A small walking robot has a flat top and bottom plate, 45.7 mm apart inside, and this cross frame ties them together near the middle legs. Measured from the body's mid-plane and the bottom plate's upper face, both plates have 2.4 mm holes for #2-56 screws at 34 mm to each side and reach out to 45 mm. Battery packs lie through the frame, out to 20.8 mm on each side and from 4 to 40.8 mm up, with wires beside them out to 26 mm. A lengthwise spine plate fills the mid-plane; at its foot it has a slot 4.96 mm wide and 5.7 mm high for this frame to cross. The legs push one plate sideways against the other with up to 20 N here. Dry indoor use; two are needed a year.

The packs and the spine leave only the sides and a strip along the floor, so the frame is a U, open at the top. Its 4 mm sill passes the spine's slot with 1.7 mm to spare and ends level with the packs' underside. The uprights run from 29.8 to 38.1 mm, clear of the wires, with the plate screws in their middle.

I mill it from 4.76 mm 6061 plate. That fits the slot, and a #2-56 thread in its edge keeps 1.3 mm of metal on each side. Four blind threads, 6 mm deep, take the plate screws straight into the uprights, so no brackets are needed.

Sideways, each upright takes 10 N and bends the sill's corner with about 0.44 N m. On the 4 x 4.76 mm section that is 34 MPa, low for this alloy. The inner corners have a 3.2 mm radius, which suits an ordinary end mill.

CAD program (build123d, mm):

```python
"""Rib."""

from math import radians, tan
from typing import NamedTuple
from build123d import *

class Thread(NamedTuple):
    name: str
    d: float
    pitch: float
    core: float  # tap drill
    clear: float  # clearance drill
    head_d: float  # button head
    head_h: float
    key: float
    sunk_d: float  # flat head
    nut_af: float
    nut_h: float


NO2 = Thread("#2-56", 2.18, 0.454, 1.75, 2.4, 4.15, 1.15, 1.27, 4.4, 4.76, 1.6)
DRILL_ANGLE = 118
EDGE_TAP = 6.0
PLATE_T = 4.76
FRAME_H = 45.7
WAIST_Y = 38.1
SILL = 4.0
RIB_IN = 29.8
RIB_SCREW_Y = 34.0
BELOW = (Align.CENTER, Align.CENTER, Align.MAX)


def face_at(origin, x_dir, z_dir):
    return Plane(origin=origin, x_dir=x_dir, z_dir=z_dir)


def drill(plane, points, d, depth):
    """Holes that go into the plane."""
    with Locations(*[plane.location * Pos(*p) for p in points]):
        Cylinder(d / 2, depth, align=BELOW, mode=Mode.SUBTRACT)


def tap(plane, points, thread, depth):
    """Blind threads, each with the run-out and point of its core drill."""
    core_depth = depth + 1.6 * thread.pitch
    drill(plane, points, thread.d, depth)
    drill(plane, points, thread.core, core_depth)
    with Locations(*[plane.location * Pos(*p, -core_depth) for p in points]):
        Cone(0, thread.core / 2, thread.core / 2 / tan(radians(DRILL_ANGLE / 2)), align=BELOW, mode=Mode.SUBTRACT)


def outline(*corners):
    """A face through corners (x, y) or (x, y, radius)."""
    if sum(a[0] * b[1] - b[0] * a[1] for a, b in zip(corners, corners[1:] + corners[:1])) < 0:
        corners = corners[::-1]
    with BuildSketch(mode=Mode.PRIVATE) as sketch:
        Polygon(*[c[:2] for c in corners], align=None)
        for c in corners:
            if len(c) > 2:
                fillet(sketch.vertices().sort_by_distance((c[0], c[1], 0))[0], c[2])
    return sketch.sketch


def edge(way, at, thickness):
    """The edge of a plate that looks along +-x or +-y; points on it are (along the other axis, 0)."""
    return face_at((abs(way[0]) * at, abs(way[1]) * at, thickness / 2), (abs(way[1]), abs(way[0]), 0), (*way, 0))


def along(*values):
    return [(v, 0) for v in values]


with BuildPart() as rib:
    half = [(WAIST_Y, 0), (WAIST_Y, FRAME_H), (RIB_IN, FRAME_H), (RIB_IN, SILL, 3.2)]
    extrude(outline(*half, *[(-c[0], *c[1:]) for c in reversed(half)]), PLATE_T)
    for way, at in ((-1, 0), (1, FRAME_H)):
        tap(edge((0, way), at, PLATE_T), along(-RIB_SCREW_Y, RIB_SCREW_Y), NO2, EDGE_TAP)

result = rib.part
```
